Sheet packs rest on seven bars of 40 x 75 mm rectangular tube, 3.2 mm wall, standing on edge. The tube's outside corners have a radius of about 5 mm. Close both ends of each bar for good, against cutting dust and damp.

Packs are set down on the bars' top faces and pushed along them, so nothing at the ends may project beyond the tube's outline, weld included. The closure carries no load beyond an occasional knock from a truck's fork. That makes 14 per machine and 560 a year.

A plastic plug would be quicker to fit, but a truck's fork would knock it out sooner or later. I weld on a plate.

It measures 37 x 72 mm, so it stays 1.5 mm inside the tube's outline all round. That step takes the fillet weld, which can then stay below the top face where the sheets slide. The plate still overlaps about half of the 3.2 mm wall, so it lies against the tube's end and needs no holding in place. Corner radii of 3 mm follow the tube's own.

At 3 mm it matches the wall, so both heat alike in welding and neither burns through. The caps are laser cut from S235 sheet, many from one nest, and painted with the bar.

The model, in build123d:

```python
"""Bar cap."""

from build123d import *

BAR_CAP = (37, 72, 3)
WAY = {"X": (1, 0, 0), "Y": (0, 1, 0), "Z": (0, 0, 1)}


def across(axis, level=0):
    """The sketch plane square to an axis. Its coordinates are (y, z), (x, z) or (x, y)."""
    return {"X": Plane.YZ.offset(level), "Y": Plane.XZ.offset(-level), "Z": Plane.XY.offset(level)}[axis]


def plate(size, axis="Z", corner=0, at=(0, 0), start=0, mode=Mode.ADD):
    """A rectangle, extruded by its thickness along an axis."""
    with BuildSketch(across(axis, start)) as outline:
        with Locations(at):
            RectangleRounded(*size[:2], corner) if corner else Rectangle(*size[:2])
    extrude(outline.sketch, size[2], dir=WAY[axis], mode=mode)


with BuildPart() as cap:
    plate(BAR_CAP, "Y", 3)

result = cap.part
```
